Between a servo motor's coupling and the first gear of a reducer runs this shaft, which carries up to 35 N m at 3,000 r/min, partly in oil. From the gearbox's front face, positive toward the motor, it meets a 58-tooth wheel (module 1.25, 15 degree left-hand helix, profile shift -0.3, 47.2 mm centre distance, teeth from -28 to -6) with 15 teeth of its own; an NU205 roller bearing sits at 8 to 23, a locating 6305 ball bearing at 41 to 58, and a 25 mm seal at 61 to 68. The coupling's keyed 24 mm hub covers 70 to 95. The reducer is closed by then, so the shaft goes in from the motor's side; 120 are needed a year.

Fifteen teeth of this module have a root of only 17 mm, which leaves no room for a bore, so pinion and shaft are one piece. It is turned from 16MnCr5, then hobbed, case-hardened and ground, and its tooth flanks are honed.

The pinion overhangs its bearing. At 35 N m the teeth push with about 3.9 kN. Where the neck of 16.8 mm ends, 20 mm from mid-tooth, that and the helix's thrust give up to 81 N m, or about 175 MPa. From there the neck widens in a cone toward the bearing, because the bending keeps growing. The neck lies just below the tooth root, so the hob can run out.

The pinion's tip of 22.7 mm is smaller than the 25 mm journals, so the roller bearing's inner ring passes over it. A 31 mm collar parts the two bearings, and a circlip groove at 58 mm holds the ball bearing against it. Grinding needs a centre hole at both ends, a 60 degree cone 4 mm deep and 4.6 mm wide. The program cuts the two last: the teeth are added as a solid drum, which would fill an earlier hole at the pinion's end.

The model, in CadQuery:

```python
"""Input shaft."""

import math
import cadquery as cq

EDGE = 0.5  # lead-in on shafts and bores
SNUG = 0.015  # a bearing's journal, k6 or m6, is this much over its ring, and its seat, M7, this much under
KEYS = {6: (6, 3.5, 2.8), 8: (7, 4, 3.3), 10: (8, 5, 3.3), 12: (8, 5, 3.3), 20: (12, 7.5, 4.9)}  # DIN 6885 by width: height, depth in the shaft, depth in the hub
SHAFT_GROOVE_D = 23.9
SHAFT_GROOVE_W = 1.3
SHAFT_CLIP_BACK = 3
CENTRE_DEEP = 4
PRESSURE_ANGLE = 20
FIRST_MODULE, FIRST_TEETH, FIRST_HELIX, FIRST_SHIFT, FIRST_BACKLASH = 1.25, (15, 58), 15, 0.3, 0.06
FIRST_PINION = dict(module=FIRST_MODULE, teeth=FIRST_TEETH[0], helix=FIRST_HELIX, shift=FIRST_SHIFT, backlash=FIRST_BACKLASH)
ROLLER_BEARING = (25, 52, 15)  # NU205, beside the first pinion; it floats
INPUT_BEARING = (25, 62, 17)  # 6305 C3, which locates the input shaft; its outer ring slides into an H7 seat
INPUT_JOURNAL = INPUT_BEARING[0] + SNUG
INPUT_TEETH, INPUT_NECK_D, INPUT_CONE, INPUT_COLLAR_D = (-29, -5), 16.8, (3, 7), 31  # from the housing's front face
ROLLER_BEARING_AT = 8
INPUT_BEARING_AT = 41
INPUT_END = 97
DRIVE_END_D, DRIVE_KEY = 24, (8, 20)
COUPLING_HUB = 25
COUPLING_AT = 70


def centre_hole(z, inward):
    """For grinding between centres."""
    return cq.Solid.makeCone(CENTRE_DEEP * math.tan(math.radians(30)), 0, CENTRE_DEEP, cq.Vector(0, 0, z), cq.Vector(0, 0, inward))


def key_floor(shaft_d, key, z):
    """Where a key lies in a shaft along z: on the +x side."""
    return cq.Plane(origin=(shaft_d / 2 - KEYS[key[0]][1], 0, z), xDir=(0, 0, 1), normal=(1, 0, 0))


def shaft_keyway(shaft_d, key, z):
    return cq.Workplane(key_floor(shaft_d, key, z)).slot2D(key[1], key[0]).extrude(key[0])


def shaft_groove(start):
    """For a DIN 471 circlip; the groove runs from start along +z."""
    return (
        cq.Workplane("XY", origin=(0, 0, start))
        .circle(SHAFT_GROOVE_D / 2 + SHAFT_CLIP_BACK)
        .circle(SHAFT_GROOVE_D / 2)
        .extrude(SHAFT_GROOVE_W)
    )


def pitch_radius(gear):
    return gear["module"] * gear["teeth"] / 2 / math.cos(math.radians(gear["helix"]))


def tip_diameter(gear):
    return 2 * (pitch_radius(gear) + gear["module"] * (1 + gear["shift"]))


def twist(gear):
    """Degrees that the teeth wind in a millimetre."""
    return math.degrees(math.tan(math.radians(gear["helix"])) / pitch_radius(gear))


def flank(pitch_r, pressure, thickness, radii):
    """Half the angle that an involute tooth covers at each radius."""
    involute = lambda a: math.tan(a) - a
    base = pitch_r * math.cos(pressure)
    return [thickness / 2 / pitch_r + involute(pressure) - involute(math.acos(min(base / r, 1))) for r in radii]


def helical_teeth(gear, start, end):
    """A toothed drum from start to end along z; there a tooth starts on +x."""
    module, teeth, r = gear["module"], gear["teeth"], pitch_radius(gear)
    slant, normal = math.cos(math.radians(gear["helix"])), math.tan(math.radians(PRESSURE_ANGLE))
    pressure, tip = math.atan(normal / slant), tip_diameter(gear) / 2
    root = tip - 2.25 * module
    low = max(root, r * math.cos(pressure))
    radii = [low + (tip - low) * f for f in (0, 0.15, 0.4, 0.7, 1)]
    halves = flank(r, pressure, module * (math.pi / 2 + 2 * gear["shift"] * normal) / slant - gear["backlash"], radii)
    if low - root > 0.1 * module:
        radii, halves = [root] + radii, halves[:1] + halves
    at = lambda radius, angle: (radius * math.cos(angle), radius * math.sin(angle))
    step = 2 * math.pi / teeth
    outline = cq.Workplane("XY", origin=(0, 0, start)).moveTo(*at(radii[0], -halves[0]))
    for k in range(teeth):
        rise, fall = ([at(q, k * step + way * h) for q, h in zip(radii, halves)] for way in (-1, 1))
        outline = (
            outline.spline(rise[1:], includeCurrent=True)
            .threePointArc(at(tip, k * step), fall[-1])
            .spline(fall[-2::-1], includeCurrent=True)
            .threePointArc(at(radii[0], (k + 0.5) * step), at(radii[0], (k + 1) * step - halves[0]))
        )
    return outline.close().twistExtrude(end - start, twist(gear) * (end - start))


INPUT_KEY_AT = COUPLING_AT + COUPLING_HUB / 2 + 1
ROLLER_CLIP_AT = ROLLER_BEARING_AT + ROLLER_BEARING[2]
INPUT_CLIP_AT = INPUT_BEARING_AT + INPUT_BEARING[2]


def input_shaft_outline():
    """The neck gives the hob its run-out, and widens in a cone where the bending grows."""
    neck, journal, collar, drive = (d / 2 for d in (INPUT_NECK_D, INPUT_JOURNAL, INPUT_COLLAR_D, DRIVE_END_D))
    return [
        (0, INPUT_TEETH[0]),
        (neck, INPUT_TEETH[0]),
        (neck, INPUT_CONE[0]),
        (journal - EDGE, INPUT_CONE[1]),
        (journal, INPUT_CONE[1] + EDGE),
        (journal, ROLLER_CLIP_AT),
        (collar - EDGE, ROLLER_CLIP_AT),
        (collar, ROLLER_CLIP_AT + EDGE),
        (collar, INPUT_BEARING_AT - EDGE),
        (collar - EDGE, INPUT_BEARING_AT),
        (journal, INPUT_BEARING_AT),
        (journal, COUPLING_AT - (journal - drive)),
        (drive, COUPLING_AT),
        (drive, INPUT_END - EDGE),
        (drive - EDGE, INPUT_END),
        (0, INPUT_END),
    ]


shaft = (
    cq.Workplane("XZ")
    .polyline(input_shaft_outline())
    .close()
    .revolve(360, (0, 0), (0, 1))
    .cut(shaft_groove(INPUT_CLIP_AT))
    .cut(shaft_keyway(DRIVE_END_D, DRIVE_KEY, INPUT_KEY_AT))
    .union(helical_teeth(FIRST_PINION, *INPUT_TEETH))
    .cut(cq.Workplane(obj=centre_hole(INPUT_TEETH[0], 1)))  # after the teeth, whose solid drum would fill the first
    .cut(cq.Workplane(obj=centre_hole(INPUT_END, -1)))
)

result = shaft
```
